In a toy drone's gear drive this wheel passes a motor pinion's motion on to a larger gear, so that the gear turns the same way as the pinion. It spins at up to 15,000 rpm on a fixed 1 mm steel pin and carries 0.5 N at the teeth, in flights of a few seconds. Heights count from the shoulder at the pin's foot. The nylon pinion (9 teeth, module 0.3, 20°, profile shift +0.3 module) lies 3.99 mm away and spans −2.4 to +1.6 mm. The nylon gear (72 teeth, profile shift −0.3 module) lies 13.25 mm away and spans +1.9 to +3.5 mm, rising 0.3 mm in flight. Another gear of 22 mm diameter on the same axis as the large one comes up to −0.5 mm, and a cover lies at +4 mm. Make 50,000 a year.

The wheel has to meet two gears that lie at different heights, so it is one long pinion instead of a thin disc. At 3.7 mm, and resting on the shoulder, it covers 1.6 mm of the motor pinion and, with the large gear raised in flight, still 1.5 mm of that. It keeps 0.3 mm of end play under the cover.

Seventeen teeth of module 0.3 give a tip diameter of 5.7 mm and suit both centre distances. The teeth are thinned by 0.05 mm for backlash. Since the tips overlap the lower gear in plan, the wheel must stay above the shoulder.

Acetal runs well against nylon and on a steel pin, and needs no separate bush. The bore is 1.08 mm. With at most 1 N on the pin, its pressure is 1/(1 × 3.7) = 0.27 MPa. At 15,000 rpm it slides at π × 1 mm × 250/s = 0.79 m/s, and 0.27 × 0.79 = 0.21 MPa·m/s is about twice what dry acetal bears in steady running. It will do here because flights last only seconds: at a friction of 0.2 the bore makes 0.2 × 1 × 0.79 = 0.16 W, which warms the wheel of 0.1 g by about 1 K a second. Moulding forms teeth and bore together, which at this number costs less than hobbing.

The part in CadQuery (millimetres):

```python
"""Idler."""

from math import acos, cos, pi, radians, sin, tan
import cadquery as cq

MODULE = 0.3
PRESSURE = 20
DEDENDUM = 1.35
IDLER_TEETH = 17
WHEEL_THIN = 0.05
IDLER_H = 3.7
IDLER_PLAY = 0.08
PIN_D = 1


def spun(*points):
    """A body of revolution about z through (radius, height) points."""
    return cq.Workplane("XZ").polyline(points).close().revolve(360, (0, 0, 0), (0, 1, 0))


def bore(d, mouth, end, lead_in=0.15):
    """A straight seat along z with a chamfered mouth."""
    way = 1 if end > mouth else -1
    return spun((0, mouth), (d / 2 + lead_in, mouth), (d / 2, mouth + way * lead_in), (d / 2, end), (0, end))


def involute(angle):
    return tan(angle) - angle


def teeth(count, shift, thin=WHEEL_THIN, short=0.0):
    """A spur gear's outline, with a tooth on +x."""
    pitch, pressure = MODULE * count / 2, radians(PRESSURE)
    base, tip, root = pitch * cos(pressure), pitch + MODULE * (1 + shift) - short, pitch - MODULE * (DEDENDUM - shift)
    thickness = MODULE * (pi / 2 + 2 * shift * tan(pressure)) - thin
    half = lambda r: thickness / (2 * pitch) + involute(pressure) - involute(acos(min(base / r, 1)))
    start = max(root, base)
    middle = 0.55 * start + 0.45 * tip
    at = lambda r, side, n=0: (r * cos(2 * pi * n / count + side * half(r)), r * sin(2 * pi * n / count + side * half(r)))
    gear = cq.Workplane("XY").moveTo(*at(root, -1))
    for n in range(count):
        if root < base:
            gear = gear.lineTo(*at(base, -1, n))
        gear = (
            gear.threePointArc(at(middle, -1, n), at(tip, -1, n))
            .lineTo(*at(tip, 1, n))
            .threePointArc(at(middle, 1, n), at(start, 1, n))
        )
        if root < base:
            gear = gear.lineTo(*at(root, 1, n))
        gear = gear.lineTo(*at(root, -1, (n + 1) % count))
    return gear.close()


def make_idler():
    return teeth(IDLER_TEETH, 0).extrude(IDLER_H).cut(bore(PIN_D + IDLER_PLAY, 0, IDLER_H))


result = make_idler()
```
